For road transport, a measuring machine's floating bridge is tied to its stone table at three places by this removable part: 900 a year. At two of them it holds the bridge's foot, at the third the end of a steel brace. Datum: the corner where the level of the table's top meets the upright face, x away from that face, y along it, z up. At the foot, a groove in the table runs under the part as far as x = 43, and the base bears on stone only beyond it. The table offers M8 threads at x = 66, y = ±25. The upright neighbour is joined by one M8 bolt at y = 0, z = 45. With 85 kg braking at 1 g and two of the ties sharing it unevenly, each must take 500 N at that bolt, in any horizontal direction. The brace rises along the upright face at 41°, so there 500 N along y comes with 435 N up or down. Fitters remove it with a spanner before first use and keep it for the next move, so it must be easy to see.

The part turns a sideways pull at 45 mm height into the table's two threads. A folded angle of S235 does this cheaply, and the same piece serves all three places.

The worst level push drives the upright towards the base: 500 x 45 = 22.5 Nm bends the base at its bolts. The plate is 6 mm thick and 85 mm wide, less two 9 mm holes, so the stress is 22,500 / 402 = 56 MPa. The base then pivots on its end, 19 mm beyond the bolts, and each bolt is pulled with about 590 N, little for M8.

The sloping brace asks for more. Its lift bends the base at the bolts with 435 x 66 = 28.7 Nm, or 71 MPa, and its 500 N along the face twists the base with 22.5 Nm, or 22 MPa of shear. Together that is about 81 MPa, a third of what S235 bears before it yields. The lift pulls each bolt with 435 x 85 / 19 / 2 = 970 N, and the twist adds up to 22,500 / 50 = 450 N to one of them: 1,420 N, still little for M8.

The base is 85 mm long and the upright 95 mm high. Bolts at x = 66 leave room for a spanner in front of the upright. Holes of 9 mm give 1 mm of play, so the angle goes on without forcing the bridge aside. Red-brown paint marks it as something to take off.

The model, in build123d:

```python
"""Lock angle."""

from collections import namedtuple
from build123d import *

UP = (0, 0, 1)
RIGHT = (1, 0, 0)
SIDES = (-1, 1)
CUT = Mode.SUBTRACT
LOCK_W, LOCK_H, LOCK_BASE, LOCK_T, LOCK_HOLES, LOCK_BOLT_Z = 85, 95, 85, 6, (66, 25), 45
CLEARANCE, COUNTERBORE = {3: 3.4, 4: 4.5, 5: 5.5, 6: 6.6, 8: 9}, {3: 6.5, 4: 7.5, 5: 11, 6: 11, 8: 14}


def spot(point, out=UP, along=None):
    """A place whose z points along out, and whose x along the other direction."""
    return Location(Plane(point, x_dir=along, z_dir=out))


def across_y(y):
    """Sketch in (x, z), extruding toward -y."""
    return Plane.XZ.offset(-y)


def outline(plane, corners):
    """A polygon; a corner's third number is its radius."""
    with BuildSketch(plane) as sketch:
        Polygon(*[c[:2] for c in corners], align=None)
        for u, v, r in (c for c in corners if len(c) > 2 and c[2]):
            fillet(sketch.vertices().sort_by_distance((u, v, 0))[0], r)
    return sketch.sketch


def prism(plane, corners, depth, mode=Mode.ADD):
    extrude(outline(plane, corners), amount=depth, dir=plane.z_dir, mode=mode)


def rods(places, d, z0, z1, mode=Mode.ADD):
    with Locations(*[p * Pos(0, 0, (z0 + z1) / 2) for p in places]):
        Cylinder(d / 2, abs(z1 - z0), mode=mode)


def folded(plane, line, t, r, depth):
    """Sheet of thickness t on the left of a line, bent to the inner radius r, extruded by depth."""
    points = [Vector(*p) for p in line]
    ways = [(b - a).normalized() for a, b in zip(points, points[1:])]
    near, far = [], []
    for point, before, after in zip(points, ways[:1] + ways, ways + ways[-1:]):
        turn, mitre = before.cross(after).Z, Vector(0, 0, 1).cross(before + after) / (1 + before.dot(after))
        radii = (0, 0) if abs(turn) < 1e-6 else (r + t, r) if turn > 0 else (r, r + t)
        near.append((point.X, point.Y, radii[0]))
        far.append(((point + mitre * t).X, (point + mitre * t).Y, radii[1]))
    prism(plane, near + far[::-1], depth)


Bolts = namedtuple("Bolts", "kind d length grip seats")


def bolts(kind, d, length, grip, datum, out, points):
    """A pattern of screws: their heads bear at the points, and grip is what they pass before the thread."""
    return Bolts(kind, d, length, grip, [datum * spot(p, out) for p in points])


def local(places, datum):
    return [datum.inverse() * p for p in places]


def clear(datum, *patterns, sunk=0):
    for b in patterns:
        rods(local(b.seats, datum), CLEARANCE[b.d], 0.5, -b.grip - 0.5, CUT)
        if sunk:
            rods(local(b.seats, datum), COUNTERBORE[b.d], 0, sunk, CUT)


def lock_base_bolts(place):
    return bolts("Bolt", 8, 20, LOCK_T, place, UP, [(LOCK_HOLES[0], s * LOCK_HOLES[1], LOCK_T) for s in SIDES])


def lock_side_bolt(place, z=LOCK_BOLT_Z):
    return bolts("Bolt", 8, 20, LOCK_T, place, RIGHT, [(LOCK_T, 0, z)])


with BuildPart() as angle:
    folded(across_y(LOCK_W / 2), [(0, LOCK_H), (0, 0), (LOCK_BASE, 0)], LOCK_T, LOCK_T, LOCK_W)
    clear(Pos(), lock_base_bolts(Pos()), lock_side_bolt(Pos()))

result = angle.part
```
